- Carries the magnets of a small outrunner motor and closes their magnetic circuit.
- Datum: the motor's seat face; heights toward the rotor's closed end, in mm.
- Magnets: 14 poles, 21.16 across their backs, from 4.8 to 11.2, glued in. About 0.6 T leaves their backs.
- Aluminium rotor disc: a spigot of 21.26 from 11.5 to 13.5, then a shoulder 23 across. The ring is carried by this alone.
- The standing flange ends at 2.5.
- On one of the motors a cup of 23.06 bore slides over the ring.
- Torque 0.03 N m at most; speed 200°/s.
- Outdoors in dry weather; must not rust in storage.
- Quantity: 12,000 yearly.

The question is whether the room allows enough iron. Between the magnets and the cup there is a wall of about 0.9 mm. Half a pole at the bore is π × 21.2 / 28 = 2.4 mm wide, so the ring carries 0.6 × 2.4 / 0.9 = 1.6 T. Steel takes that; a 0.7 mm wall would be near 2 T and saturate.

So the ring is 23 mm outside and 21.2 inside, turned and bored from free-cutting steel tube in one holding, which keeps the thin wall even. It is blackened, a finish that adds almost nothing to the size. The black layer keeps rust off only while it holds oil, so the ring is stored oiled, degreased before it is pressed on and the magnets are glued in, and wiped with thin oil again on all its bare faces once the glue has set.

The bore is 0.06 mm smaller than the disc's spigot, and the ring is pressed on up to the shoulder at 13.5. A 0.3 mm chamfer leads it on. It runs down to 3.0, past the magnets' ends and 0.5 mm clear of the standing flange. The same bore takes the magnets with 0.04 mm for glue.

The part in CadQuery (millimetres):

```python
"""Gimbal flux ring. The magnets' back iron: 0.9 thick, it carries half a pole's flux at about 1.6 T."""

import cadquery as cq

GIMBAL_FLANGE = 2.5
GIMBAL_BELL = 23


def spun(*points):
    """A profile (radius, z), revolved about z."""
    return cq.Workplane("XZ").polyline(points).close().revolve(360, (0, 0), (0, 1))


GIMBAL_FLOOR, GIMBAL_BORE = 13.5, 21.2


def gimbal_ring_profile():
    r, bore, low = GIMBAL_BELL / 2, GIMBAL_BORE / 2, GIMBAL_FLANGE + 0.5
    return [(bore, low), (r, low), (r, GIMBAL_FLOOR - 0.2), (r - 0.2, GIMBAL_FLOOR), (bore + 0.3, GIMBAL_FLOOR), (bore, GIMBAL_FLOOR - 0.3)]


result = spun(*gimbal_ring_profile())
```
